One pulley on the engine's shaft drives everything on the mower deck. The engine gives 32 N m at 3,600 rpm. Its shaft points down: 25.4 mm in diameter, with a 6.35 mm square key, and 49 mm long from its shoulder to its end, where a bolt and washer clamp the pulley.

Measured down from the shoulder, an XPA belt to the alternator runs at 10 mm, and two 4L belts to the cutter spindles run at 25 and 40 mm. All three use ISO 4183 SPA grooves. The spindle pulleys are 138 mm outside and should turn at about 3,000 rpm. For belt changes the pulley must drop through a 130 mm hole in the deck. Dust and wet grass get in. Yearly need: 300.

Speed sets the diameter. An SPA belt runs 2.75 mm below the rim, so the spindle pulleys work at 132.5 mm. At 115 mm outside, this pulley works at 109.5 mm and turns them at 3,600 × 109.5/132.5 = 2,975 rpm. It also passes the 130 mm hole with 7.5 mm all round.

Working diameters up to 118 mm call for 34° grooves, so all three have that angle. They are 12.7 mm wide at the rim and 13.75 mm deep, at 10, 25 and 40 mm, with 2.3 mm lands between them.

The pulley is 50 mm long, 1 mm more than the shaft, so that the washer clamps the pulley and not the shaft's end. It is turned from C45 bar, and the keyway is then broached through. The key carries 32/0.0127 = 2,520 N, which is light for its size. The surface is blackened, so no paint builds up in the grooves.

The part in CadQuery (millimetres):

```python
"""Engine pulley. z = 0 is its lower end, where the washer bears, and z points up to the shaft's shoulder at z = 50; BELT_Z and PULLEY_Z are heights on the mower."""

from math import radians, tan
import cadquery as cq

CRANK_D = 25.4
CRANK_KEY = 6.35
BELT_W = 12.7
GROOVE_H = 13.75
GROOVE_ANGLE = 38
BELT_Z = (229, 244, 259)
SMALL_GROOVE_ANGLE, SMALL_DATUM_D, DATUM_IN = 34, 118, 2.75  # ISO 4183 SPA: the angle up to this datum diameter, and the datum's depth under the rim
ENGINE_PULLEY_D = 115
PULLEY_Z = 219
ENGINE_PULLEY_L = 50


def turned(profile):
    """A solid of revolution about Z through the points (diameter, z)."""
    return (
        cq.Workplane("XZ")
        .polyline([(d / 2, z) for d, z in profile])
        .close()
        .revolve(360, (0, 0, 0), (0, 1, 0))
    )


def keyed(piece, width, to):
    return piece.cut(cq.Workplane("XY").box(to, width, 200, centered=(False, True, True)))


def bored(d, z0, z1, edge=0.5):
    """The profile of a bore, from its top mouth to its bottom one."""
    return [(d + 2 * edge, z1), (d, z1 - edge), (d, z0 + edge), (d + 2 * edge, z0)]


def groove_floor(d):
    angle = SMALL_GROOVE_ANGLE if d - 2 * DATUM_IN <= SMALL_DATUM_D else GROOVE_ANGLE
    return BELT_W - 2 * GROOVE_H * tan(radians(angle / 2))


def grooves(d, heights):
    floor = groove_floor(d)
    return [p for z in heights for p in ((d, z - BELT_W / 2), (d - 2 * GROOVE_H, z - floor / 2), (d - 2 * GROOVE_H, z + floor / 2), (d, z + BELT_W / 2))]


CRANK_KEYWAY_TO = CRANK_D / 2 + 2.9

d, length = ENGINE_PULLEY_D, ENGINE_PULLEY_L
rim = [(d - 2, 0), (d, 1), *grooves(d, [z - PULLEY_Z for z in BELT_Z]), (d, length - 1), (d - 2, length)]

result = keyed(turned(rim + bored(CRANK_D, 0, length)), CRANK_KEY, CRANK_KEYWAY_TO)
```
